Two hinges carry a small cabinet door of about 5 kg, whose centre of mass is 342 mm from the hinge pins. They are screwed to a 2 mm steel wall from outside, and this part gives the four M5 screws something to hold behind it. Measured from the middle of the door's height, the screws lie on one vertical line at 52.5 and 108.5 mm, above and below. They reach 8 mm past the wall's inner face. The hinge centres are 161 mm apart. Behind the wall, 30 mm is free to either side of the screw line. The inside is wet with oil mist, and the part stays in place when the hinges are off. 240 a year.

The door's weight pulls on the upper hinge with about 50 x 342 / 161 = 106 N. That is small, but a 2 mm wall gives an M5 screw only two and a half threads, too few for a screw that has to stay tight. A 5 mm bar gives six.

One bar takes all four screws, so their pitch is set in a drilling jig and not by four loose nuts. It is sawn from 25 x 5 mm flat S235, which needs no other shaping and welds to the wall. At 237 mm long it runs 10 mm past the outer holes. The 8 mm of screw fills the thread and stands 3 mm proud.

The part in FreeCAD (millimetres):

```python
"""Lower hinge bar. It is drawn lying down: X points up the wall, from the middle of the door's height."""

import FreeCAD as App
import Part
from FreeCAD import Vector

DOOR_Z = {"upper": (765, 1616), "lower": (441, 746)}
DOOR_H = {level: top - foot for level, (foot, top) in DOOR_Z.items()}
HINGE_L = 76
HINGE_INSET = 72
HINGE_WALL_SCREW = 28
HINGE_AT = {level: (HINGE_INSET - h / 2, h / 2 - HINGE_INSET) for level, h in DOOR_H.items()}
HINGE_SCREWS = {level: [v + k * HINGE_WALL_SCREW for v in at for k in (-1, 1)] for level, at in HINGE_AT.items()}
HINGE_BAR_W, HINGE_BAR_T = 25, 5  # tapped bar behind the hinges
HINGE_BAR_L = {level: h - 2 * HINGE_INSET + HINGE_L for level, h in DOOR_H.items()}


def drill(shape, places, d, reach=10):
    """Round holes through all that lies within reach of the XY plane."""
    holes = [Part.makeCylinder(d / 2, 2 * reach, Vector(x, y, -reach)) for x, y in places]
    return shape.cut(holes)


level = "lower"

piece = Part.makeBox(
    HINGE_BAR_L[level], HINGE_BAR_W, HINGE_BAR_T,
    Vector(-HINGE_BAR_L[level] / 2, -HINGE_BAR_W / 2, -HINGE_BAR_T / 2),
)
piece = drill(piece, [(v, 0) for v in HINGE_SCREWS[level]], 5)

result = piece
Part.show(result)
```
